An electromagnet shakes a parts chute by pulling on a part that hangs from the chute's moving bar. This is that part. Measure from the bar's underside and from the line of its two screws.

- Bar: M5 screws 10 mm each side of the middle, reaching 8 mm down.
- Magnet: upright face 7 mm behind the screws' line, 36 mm wide, from 9 to 39 mm down. The middle pole is 12 mm wide, the outer two 6 mm each.
- Air gap at rest: 1 mm. The bar swings 0.3 mm each way at 110 Hz and must never strike. The magnet stands on a base that floats on rubber and swings against the bar: 3.9 kg against the chute's 2.3 kg.
- Room: 24 mm ahead of the screws' line, 38 mm down.
- It must carry the magnet's flux from pole to pole.
- Indoors. One per machine, 200 a year.

The flux needs iron, and the shape can be a plain block. So it is sawn from mild steel flat bar, tapped twice and zinc-plated.

It measures 40 x 12 x 28 mm. At 12 mm thick, its face stands 1 mm from the magnet. The bar swings 0.3 mm, and the magnet's heavier base 0.3 × 2.3 / 3.9 = 0.18 mm the other way, which leaves at least 0.5 mm. The middle pole's flux splits into two halves, each from 6 mm of pole, so 12 mm of iron behind the face is plenty. The block is 2 mm wider than the magnet at each end.

It hangs 28 mm down, and so covers the upper 19 of the magnet's 30 mm. That costs some pull. Solid steel also wastes a little power in eddy currents, which laminations would save at more cost.

The block weighs 0.102 kg. At 110 Hz and 0.3 mm it pulls on its screws with 0.102 × 143 = 15 N. The M5 threads are 9.5 mm deep.

CAD program (FreeCAD, mm):

```python
"""Armature."""

import FreeCAD as App
import Part
from FreeCAD import Vector
from math import radians, tan

DOWN = Vector(0, 0, -1)
SIDES = (-1, 1)
PITCH = {2: 0.4, 3: 0.5, 4: 0.7, 5: 0.8, 6: 1.0}
DRILL_POINT = 118
TAP_RUNOUT = 3

ARMATURE_W, ARMATURE_D, ARMATURE_H = 40, 12, 28
ARMATURE_SCREW_X = 10
ARMATURE_HOLES = [(Vector(s * ARMATURE_SCREW_X, 0, 0), 5, 9.5) for s in SIDES]


def pilot(size, depth):
    """Diameter and depth of the drill that goes first."""
    return round(size - PITCH[size], 2), depth + TAP_RUNOUT * PITCH[size]


def bore(body, holes):
    """Cuts a table of holes into the part being built."""
    for at, size, depth in holes:
        first, deep = pilot(size, depth)
        tip = first / 2 / tan(radians(DRILL_POINT / 2))
        body = body.cut(Part.makeCylinder(size / 2, depth, at, DOWN))
        body = body.cut(Part.makeCylinder(first / 2, deep, at, DOWN))
        body = body.cut(Part.makeCone(first / 2, 0, tip, at + DOWN * deep, DOWN))
    return body.removeSplitter()


part = Part.makeBox(
    ARMATURE_W, ARMATURE_D, ARMATURE_H,
    Vector(-ARMATURE_W / 2, -ARMATURE_D / 2, -ARMATURE_H),
)

result = bore(part, ARMATURE_HOLES)
Part.show(result)
```
